Under the top plate of a car's spring strut, this part takes up to 11.3 kN from the coil spring and up to 10 kN from a bump stop and passes both up into the plate. With the plate's underside as datum, a ring on the plate (54.06 mm outside, 47 mm bore) reaches 5 mm down; a 44 mm washer on the 16 mm rod hangs to 9.5 mm and can drop 2.7 mm more, or less as the rod leans by up to 3°; and the bump stop, 30 mm across, bears at 27 mm. The spring is 67 mm inside and 92 mm outside with a 3 mm rubber sheet on its end, a dust boot's mouth must hold on below by a bead of 40 mm bore and 3 mm width, still free to turn, and 20,000 light, rust-proof parts are needed yearly.

Everything here is round, so it is turned from 6061-T6 bar and anodised.

From the top: a 54 mm recess, 5.5 mm deep, presses onto the plate's ring. The 86 mm flange is only 4 mm thick because the plate backs it directly, so the spring just squeezes it. A 66 mm pilot reaches 10 mm into the spring past the rubber sheet.

Inside, a 47 mm pocket goes down to 12.5 mm, just clear of the washer's lowest point at 12.2. Below it a solid floor takes the bump stop. Its 20 mm hole leaves 2 mm round the rod, and a 3° lean uses about 1.7.

The nose tapers from 38 to a 43.6 mm barb, so the boot's bead slides over it into a 3 mm groove, 40.8 mm across. Between groove and pocket a 4.5 mm web remains, the weakest section: 10 kN over 577 mm² is 17 MPa in shear.

CAD program (OpenSCAD, mm):

```openscad
// Upper seat, nose down: z = 0 is the face that meets the bump stop, and the plate's underside is at z = 27.

$fn = 192;

EDGE = 0.5;  // chamfer on turned edges
PILOT_D = 66;
GROOVE_W = 3;
BOSS_D = 54;
BOSS_H = 5;
SEAT_D = 86;
SEAT_T = 4;
SEAT_H = 27;
SEAT_BORE = 20;
POCKET_D = 47;  // room for the washer on the rod to drop
POCKET_L = 12.5;
NOSE_D = 38;  // hold the boot
BARB_D = 43.6;
BARB_H = 7;
NECK_D = 40.8;
SEAT_NECK = BARB_H + GROOVE_W;

flange = SEAT_H - SEAT_T;
step = SEAT_H - BOSS_H - EDGE;
floor = SEAT_H - POCKET_L;

// A half section to revolve; each corner is [diameter, height].
module section(corners) {
    polygon([for (c = corners) [c[0] / 2, c[1]]]);
}

rotate_extrude()
    section([
        [SEAT_BORE, 0], [NOSE_D, 0], [BARB_D, BARB_H - 1], [BARB_D, BARB_H],
        [NECK_D, BARB_H], [NECK_D, SEAT_NECK], [PILOT_D, SEAT_NECK],
        [PILOT_D, flange], [SEAT_D, flange],
        [SEAT_D, SEAT_H - EDGE], [SEAT_D - 2 * EDGE, SEAT_H],
        [BOSS_D + 2 * EDGE, SEAT_H], [BOSS_D, SEAT_H - EDGE],
        [BOSS_D, step], [POCKET_D, step],
        [POCKET_D, floor], [SEAT_BORE, floor],
    ]);
```
